The battery of a mobile robot hangs beneath a flat steel frame, and this part holds it there.

- Pack: 136 x 70 x 56 mm, 1.05 kg, in shrink wrap that sharp edges would cut. Its underside lies 60 below the frame, and a foam pad fills the gap above it.
- Frame: four M3 threads on 36 (along the pack's length) x 94 (across it), centred on the pack.
- A cover's floor lies 64.5 below the frame.
- Thresholds jolt the robot; allow 5 g, which is 52 N. The pack must not shift in any direction.
- The pack is changed from below during service.
- Quantity: 400 a year.

One sheet can hold the pack on five sides. The blank is a cross of 1.5 mm galvanised steel, lasered, deburred and bent, and it needs no paint.

The long arms form a strap 60 wide under the pack. They rise 60 to the frame and end in outward flanges with four 3.4 holes. The short arms turn up as end tabs, 40 wide and 20 high, which stop the pack sliding lengthwise. All walls stand 0.5 off the pack, and the inside bend radius is 1.5.

The pack lies on the floor's edges and can rub on those of walls and tabs. Left square from the laser, they would cut its wrap. All edges of the blank are therefore to be deburred and rounded by at least 0.3 on both faces, before bending, while the blank is flat and both faces are easy to reach. The model shows these edges square, so this demand goes to the shop with it and governs them.

At 5 g each flange takes 26 N at 11 mm from its wall: 286 N mm on 22.5 mm³ is 13 MPa. The floor's underside is 61.5 below the frame, so it clears the cover by 3. With four screws out, cradle and pack come down together.

The model, in build123d:

```python
"""Battery cradle.

The origin is the middle of the floor's upper face, on which the pack lies; x runs along the pack, z points up, and the frame's underside is at z = 60.
"""

from build123d import *

CLEAR = {2: 2.4, 2.5: 2.9, 3: 3.4, 4: 4.5, 5: 5.5, 8: 8.4, 10: 10.5}
BATTERY = (136, 70, 56)
BATTERY_DROP = 60
CRADLE_T, CRADLE_R, CRADLE_W, CRADLE_FLANGE, CRADLE_TAB, CRADLE_PLAY = 1.5, 1.5, 60, 18, (40, 20), 0.5
CRADLE_HOLES = (36, 94)
Z = Vector(0, 0, 1)
STANDING = (Align.CENTER, Align.CENTER, Align.MIN)


def grid(w, h, x=0, y=0):
    return [(x + i * w / 2, y + k * h / 2) for i in (1, -1) for k in (1, -1)]


def facing(at, way):
    """A place whose z points that way."""
    return Plane(origin=at, z_dir=way).location


def block(xs, ys, zs, mode=Mode.ADD):
    with Locations((min(xs), min(ys), min(zs))):
        Box(*(abs(b - a) for a, b in (xs, ys, zs)), align=Align.MIN, mode=mode)


def bosses(d, points, way, length, mode=Mode.ADD):
    with Locations(*[facing(p, way) for p in points]):
        Cylinder(d / 2, length, align=STANDING, mode=mode)


def bores(d, points, way, depth, lead_in=0):
    bosses(d, points, way, depth, Mode.SUBTRACT)
    if lead_in:
        with Locations(*[facing(p, way) for p in points]):
            Cone(d / 2 + lead_in, d / 2, lead_in, align=STANDING, mode=Mode.SUBTRACT)


half_y, half_x = (size / 2 + CRADLE_PLAY + CRADLE_T / 2 for size in (BATTERY[1], BATTERY[0]))
low, high = -CRADLE_T / 2, BATTERY_DROP - CRADLE_T / 2
strap = [(half_y + CRADLE_FLANGE, high), (half_y, high), (half_y, low)]
tabs = [(half_x, CRADLE_TAB[1]), (half_x, low)]
with BuildPart() as cradle:  # edges are modelled square; the blank's are to be rounded by at least 0.3 on both faces before bending, to spare the pack's wrap
    for plane, half, width in ((Plane.YZ, strap, CRADLE_W), (Plane.XZ, tabs, CRADLE_TAB[0])):
        with BuildSketch(plane):
            with BuildLine():
                FilletPolyline(*half, *[(-u, v) for u, v in reversed(half)], radius=CRADLE_R + CRADLE_T / 2)
            trace(line_width=CRADLE_T)
        extrude(amount=width / 2, both=True)
    block((1 + CRADLE_R - half_x + CRADLE_T / 2, half_x - CRADLE_T / 2 - CRADLE_R - 1), (-CRADLE_TAB[0] / 2, CRADLE_TAB[0] / 2), (-CRADLE_T, 0))
    bores(CLEAR[3], [(x, y, BATTERY_DROP) for x, y in grid(*CRADLE_HOLES)], -Z, CRADLE_T)

result = cradle.part
```
